In a bicycle rim brake each steel arm, 4 mm thick, swings up to 18° on a plated pivot bolt of 8.03 mm, and this part is the bearing between them. It is held in the arm's plated bore of 9.97 mm; in front, the bolt's hexagon head, 13 mm across flats with a 0.4 mm radius under it, keeps the arm on, and the end play is set at assembly, while a steel washer bears directly on the arm's back. The bolt pushes sideways with up to 750 N and the arm tilts with about 15 N m; water, grit and salt get in, nobody oils it, and 400,000 are needed a year.

With no oil and plenty of water, a plastic bearing suits better than steel on steel. Acetal slides dry, doesn't rust and moulds in one shot.

The body is 10.1 mm across, which gives 0.13 mm of interference in the bore; a 0.3 mm lead-in starts it. Pressing closes the moulded 8.3 mm bore to about 8.17 mm, or 0.14 mm over the bolt. The body is 3.8 mm long, so it stays short of the washer behind the arm.

Sideways load is mild: 750 N / (8 × 4.5 mm) = 21 MPa. Tilt is the hard case, and it goes into the flange. That is 17 mm across, so the head's 15 mm corners rest wholly on it, and 1 mm thick, which also keeps the wall even for moulding. I expect it to bed in slightly under the corners, to be checked on samples.

The bore's mouth is countersunk 0.3 mm to clear the radius under the head.

The model, in FreeCAD:

```python
"""Bush."""

import FreeCAD as App
import Part
from FreeCAD import Vector

FLANGE_D, FLANGE_T, FLANGE_R = 17, 1, 0.4
BUSH_D, BUSH_L, BUSH_BORE, BUSH_LEAD = 10.1, 3.8, 8.3, 0.3  # pressed into the plated arm, the bore closes to 8.17, clear of the plated bolt

flange = Part.makeCylinder(FLANGE_D / 2, FLANGE_T)
rim = [e for e in flange.Edges if abs(e.CenterOfMass.z - FLANGE_T) < 1e-6]
flange = flange.makeFillet(FLANGE_R, rim)

bush = Part.makeCylinder(BUSH_D / 2, BUSH_L, Vector(0, 0, -BUSH_L))
end = [e for e in bush.Edges if abs(e.CenterOfMass.z + BUSH_L) < 1e-6]
bush = bush.makeChamfer(BUSH_LEAD, end)

bore = Part.makeCylinder(BUSH_BORE / 2, BUSH_L + FLANGE_T, Vector(0, 0, -BUSH_L))
countersink = Part.makeCone(
    BUSH_BORE / 2,
    BUSH_BORE / 2 + BUSH_LEAD,
    BUSH_LEAD,
    Vector(0, 0, FLANGE_T - BUSH_LEAD),
)

result = flange.fuse(bush).removeSplitter().cut(bore).cut(countersink)
Part.show(result)
```
